All the cables of a robot arm plug in at the back of its base, and this piece closes the opening there and carries the plugs. The base has a flat face about 240 mm wide and 160 mm high, with a central opening of 204 × 108 mm, a rubber gasket round it that measures 234 × 140 mm outside, and M5 threads at the corners of 222 × 128 mm and at the middle of the two long sides. Two heavy connectors stand upright side by side. Each has a 43 × 113 mm housing, needs a 35 × 82 mm opening and four M4 screws on 32 × 103 mm, and has levers 57 mm wide. Beside them goes a 92 × 108 mm battery cover with four M4 screws on 80 × 96 mm, whose contents, 64 × 77 mm, pass through. People tug at the plugs, and water splashes the face. Yearly need: 1,000.

It is a flat lid with openings, so I laser-cut it from S235 and tap the small threads afterwards.

The width is the puzzle. The connectors stand 66 mm apart, which leaves 9 mm between their levers. That keeps the levers apart but is too narrow for a finger, so they are gripped at their ends, above and below. The battery opening is centred 62 mm off the middle, so its cover clears the nearest lever by 3.5 mm. All of it fits a plate of 236 × 144 mm, which covers the gasket.

The thickness comes from the threads and the gasket. There is no room for nuts behind, so the M4 screws hold in the plate itself, and 4 mm gives them nearly six turns. A 2 mm sheet would give three, and would bow between the M5 screws and let the gasket leak.

The battery opening is 72 × 88 mm, at least 4 mm clear of the contents all round. Zinc plating protects the cut edges. The laser leaves them sharp where hands reach for plugs and batteries, so the outer edge and the edge of the battery opening are broken by 0.3 mm, front and back, before plating.

The part in build123d (millimetres):

```python
"""Connector plate, drawn lying flat: X runs along its width and Y along its height, from its middle, and z = 0 is the side on the gasket.

CONNECTOR_Y and HATCH_Y are places along X.
"""

import math
from typing import NamedTuple
from build123d import *

EDGE_BREAK = 0.3  # on the cut edges that a hand meets
DRILL_POINT = 140
PITCH = {3: 0.5, 4: 0.7, 5: 0.8, 6: 1, 8: 1.25, 10: 1.5, 12: 1.75, 16: 2}
CLEAR = {3: 3.4, 4: 4.5, 5: 5.5, 6: 6.6, 8: 9, 10: 11, 12: 13.5, 16: 18}


def up(z, x=0, y=0):
    return Plane((x, y, z), x_dir=(1, 0, 0), z_dir=(0, 0, 1))


def corners(a, b):
    return tuple((i * a / 2, j * b / 2) for i, j in ((1, 1), (-1, 1), (-1, -1), (1, -1)))


class Holes(NamedTuple):
    """A pattern of like holes that go into a face; the face's z points out of the metal."""

    face: Plane
    spots: tuple
    d: float
    depth: float
    kind: str = "drilled"  # or "tapped", "reamed"
    blind: bool = False
    sink: tuple = ()  # counterbore or spot face: diameter, depth
    pitch: float = 0
    passage: float = 0  # how deep the tap drill of a port goes on
    point: float = DRILL_POINT

    @property
    def drilled(self):
        """Depth of the full diameter of the drill."""
        return self.passage or self.depth + self.blind * (3 * self.pitch if self.kind == "tapped" else 1.5 * (self.kind == "reamed"))

    @property
    def from_behind(self):
        """The same through holes, as drilled from their other end."""
        face = Plane(self.face.offset(-self.depth).origin, self.face.x_dir, -self.face.z_dir)
        return self._replace(face=face, spots=tuple((x, -y) for x, y in self.spots), sink=())

    @property
    def seats(self):
        """Where the screw heads bear."""
        return [self.face.location * Pos(x, y, -self.sink[1] if self.sink else 0) for x, y in self.spots]


def tapped(face, spots, size, depth, blind=True, pitch=0):
    return Holes(face, spots, size, depth, "tapped", blind, pitch=pitch or PITCH[size])


PANEL_SPAN = (222, 128)
PANEL_SCREWS = (*corners(*PANEL_SPAN), (0, PANEL_SPAN[1] / 2), (0, -PANEL_SPAN[1] / 2))
PANEL = (236, 144)
PANEL_T = 4
CONNECTOR_Y = (-82, -16)
CONNECTOR_CUTOUT = (35, 82)
CONNECTOR_SCREWS = corners(32, 103)
HATCH_Y = 62
HATCH_CUTOUT = (72, 88)
HATCH_SCREWS = corners(80, 96)


def turned(profile, at=Plane.XY):
    """A body of revolution about the plane's z, from (radius, z) corners."""
    with BuildPart() as body:
        with BuildSketch(Plane.XZ):
            Polygon(*profile, align=None)
        revolve(axis=Axis.Z)
    return at.location * body.part


def drill(*patterns, above=0.0):
    """Drills, taps, reams and counterbores; `above` also clears a cast or round surface that stands over the face."""
    cuts = []
    for holes in patterns:
        r, profile = holes.d / 2, [(0, above)]
        if holes.sink:
            profile += [(holes.sink[0] / 2, above), (holes.sink[0] / 2, -holes.sink[1]), (r, -holes.sink[1])]
        else:
            profile.append((r, above))
        profile.append((r, -holes.depth))
        if holes.blind:
            core = {"tapped": round((holes.d - holes.pitch) * 10) / 20, "reamed": r - 0.1, "drilled": r}[holes.kind]
            profile += [(core, -holes.depth), (core, -holes.drilled)] if core < r else []
            profile.append((0, -holes.drilled - core / math.tan(math.radians(holes.point / 2))))
        else:
            profile.append((0, -holes.depth))
        tool = turned(profile)
        cuts += [holes.face.location * Pos(x, y) * tool for x, y in holes.spots]
    add(cuts, mode=Mode.SUBTRACT)


def plate(outline, thickness, *holes):
    with BuildPart() as part:
        extrude(outline, amount=thickness, dir=(0, 0, 1))
        drill(*holes)
    return part.part


PANEL_CONNECTOR_HOLES = tapped(up(PANEL_T), tuple((x + y, v) for y in CONNECTOR_Y for x, v in CONNECTOR_SCREWS), 4, PANEL_T, False)
PANEL_HATCH_HOLES = tapped(up(PANEL_T, HATCH_Y), HATCH_SCREWS, 4, PANEL_T, False)


def panel_flat():
    with BuildSketch() as flat:
        RectangleRounded(*PANEL, 8)
        with Locations(*PANEL_SCREWS):
            Circle(CLEAR[5] / 2, mode=Mode.SUBTRACT)
        with Locations(*((y, 0) for y in CONNECTOR_Y)):
            RectangleRounded(*CONNECTOR_CUTOUT, 2, mode=Mode.SUBTRACT)
        with Locations((HATCH_Y, 0)):
            RectangleRounded(*HATCH_CUTOUT, 5, mode=Mode.SUBTRACT)
    return flat.sketch


with BuildPart() as panel:
    add(plate(panel_flat(), PANEL_T, PANEL_CONNECTOR_HOLES, PANEL_HATCH_HOLES))
    sides = panel.faces().sort_by(Axis.Z)
    # The two longest outlines on each side are the plate's own and the battery opening's
    chamfer([edge for side in (sides[0], sides[-1]) for outline in side.wires().sort_by(SortBy.LENGTH)[-2:] for edge in outline.edges()], EDGE_BREAK)

result = panel.part
```
